Under the deck of a mobile disinfection tower hangs a square sheet-metal box full of mains electrics. The joint between its rim and the deck must keep out splashes and dust to IP54. Design the seal, with the box's centre as datum.

- Rim: 482 mm square outside with 6 mm corners. The box's opening is 445 mm square; the rim curves down into it with a 3 mm radius, so its flat face begins at 451 mm.
- Twelve M5 studs pass through the joint on a 467 mm square, three to a side at -180, 0 and 180 mm.
- A steel spacer ring, 10 mm in diameter and 3.5 mm high, surrounds each stud and sets the final gap.
- Rim and deck are 1.5 mm and 5 mm sheet. They are not perfectly flat, and the nuts are up to 180 mm apart along the sides.
- The box is lowered for repair and closed again, and the seal must stay on the rim.
- Warmth from the electrics, disinfectant outside; 150 a year.

Thin sheet between widely spaced nuts cannot press a hard gasket evenly. Soft closed-cell silicone sponge needs little force and follows uneven faces. At 5 mm thick it is squeezed by 30% when the spacers stop the rim at 3.5 mm, so no nut can crush it.

The frame covers the rim from its outer edge, 482 mm, to the box's opening, 445 mm, and is 18.5 mm wide. Twelve 10 mm holes fit round the spacers and keep them in place while the box is lifted.

Water could follow a stud, so the unbroken part of the seal has to lie inside the studs. There the frame keeps 6 mm of sponge between hole and opening. Only the 3 mm next to the hole lie on the flat rim and get the full 30% squeeze; over the bend the squeeze fades, and it ends 0.4 mm short of the opening. Past each stud the seal rests mainly on those flat 3 mm, which are unbroken all round. Outside the holes 2.5 mm is left, enough to hold the strip together.

It is cut in one piece, because joints at the corners would be the first places to leak. Laser cutting needs no die at 150 a year. An adhesive back holds it to the rim when the box comes down.

The part in CadQuery (millimetres):

```python
"""Box gasket."""

import cadquery as cq

BOX_RIM = 482
RIM_CORNER = 6
STUD_LINE = 467
STUD_PITCH = 180
SPACER_D = 10
GASKET_T = 5
GASKET_IN = 445
STUDS = [p for s in (-STUD_LINE / 2, STUD_LINE / 2) for k in (-1, 0, 1) for p in ((k * STUD_PITCH, s), (s, k * STUD_PITCH))]

opening = cq.Workplane("XY").rect(GASKET_IN, GASKET_IN).extrude(GASKET_T).edges("|Z").fillet(6)

gasket = (
    cq.Workplane("XY")
    .rect(BOX_RIM, BOX_RIM)
    .extrude(GASKET_T)
    .edges("|Z")
    .fillet(RIM_CORNER)
    .cut(opening)
    .pushPoints(STUDS)
    .circle(SPACER_D / 2)
    .cutBlind(GASKET_T)
)

result = gasket
```
